Under each motor of the drone sits a cast pod, open at the bottom, with a speed controller inside. I need the piece that closes it and carries the controller's heat away into the rotor wash. It carries 12 A in hover and 32 A at peak.

Datum is the motor's axis, x outward along the arm. The pod's rim runs at 33.6 mm radius at the sides, to a flat nose at x = 48, about 49 mm wide. Inward of x = −51 the casting stands proud of the seat. Six M3 threads sit in stops at (36, ±22), (0, ±28) and (−36, ±19), which hold a 1 mm rubber gasket at 0.8 mm.

The controller's flat heat plate, 56 × 30 mm, is centred at x = 4, with M3 threads at x = −14 and 22. The chamber ends at x = −46 and must breathe through a stick-on 10 mm membrane. Target is IP56; 600 a year.

Heat decides this one: the cover should be metal, flat, and in full contact with the controller. A 3 mm sheet of 6061 does that. Laser cutting needs no tool at 600 a year, and anodising protects it from rain.

The outline follows the pod's rim at 33.5 mm radius, with a flat nose at x = 48 and corners rounded by 5 mm. It ends at x = −50, 1 mm short of the raised casting. Towards that end the rim narrows faster than the cover, which juts out by up to 1.2 mm at its rear corners; the gasket still has nearly 3 mm of seat there. Six 3.4 mm holes match the stops. The widest span between neighbouring screws is 44 mm, across the nose, and the 3 mm thickness is there to keep the gasket pressed between them.

Two more 3.4 mm holes pull the heat plate down over thermal paste; their screws need sealant, since they pass into the chamber. The 3 mm breathing hole is at x = −34. There the membrane has 5 mm to the controller and 7 mm to the chamber's end.

CAD program (CadQuery, mm):

```python
"""Pod cover. The speed controller's heat sink: its whole heat plate is screwed to it over thermal paste, the screws set in sealant."""

import math
import cadquery as cq

CLEAR = {3: 3.4, 4: 4.5, 5: 5.5}  # ISO 273 medium clearance holes
EDGE = 0.5
POD_R = 34
POD_NOSE = (48, 25)
CHAMBER_TAIL = (-46, 17)
COVER_T = 3
COVER_FROM = -50
COVER_SCREW_AT = ((36, 22), (0, 28), (-36, 19))
BREATHER_X = -34
BREATHER_HOLE = 3
ESC_X = 4
ESC_SCREW_PITCH = 36


def polar(radius, angle):
    return radius * math.cos(math.radians(angle)), radius * math.sin(math.radians(angle))


COVER_SCREWS = [(x, side * y) for x, y in COVER_SCREW_AT for side in (1, -1)]
ESC_SCREWS = [(ESC_X + side * ESC_SCREW_PITCH / 2, 0) for side in (-1, 1)]


def teardrop(radius, nose, tail, corner, thickness):
    """A circle drawn out to a flat nose and a flat tail."""
    def touch(point, way):
        return polar(radius, math.degrees(math.atan2(point[1], point[0]) + way * math.acos(radius / math.hypot(*point))))
    front, back = touch(nose, 1), touch(tail, -1)
    return (
        cq.Workplane("XY")
        .moveTo(*nose)
        .lineTo(*front)
        .threePointArc((0, radius), back)
        .lineTo(*tail)
        .lineTo(tail[0], -tail[1])
        .lineTo(back[0], -back[1])
        .threePointArc((0, -radius), (front[0], -front[1]))
        .lineTo(nose[0], -nose[1])
        .close()
        .extrude(thickness)
        .edges("|Z")
        .edges("<X or >X")
        .fillet(corner)
    )


cover = teardrop(
    POD_R - EDGE, (POD_NOSE[0], POD_NOSE[1] - EDGE), (COVER_FROM, CHAMBER_TAIL[1] + 3), 5, COVER_T
)
cover = (
    cover.faces(">Z")
    .workplane(origin=(0, 0, COVER_T))
    .pushPoints(COVER_SCREWS + ESC_SCREWS)
    .hole(CLEAR[3])
)
cover = (
    cover.faces(">Z")
    .workplane(origin=(0, 0, COVER_T))
    .pushPoints([(BREATHER_X, 0)])
    .hole(BREATHER_HOLE)
)

result = cover
```
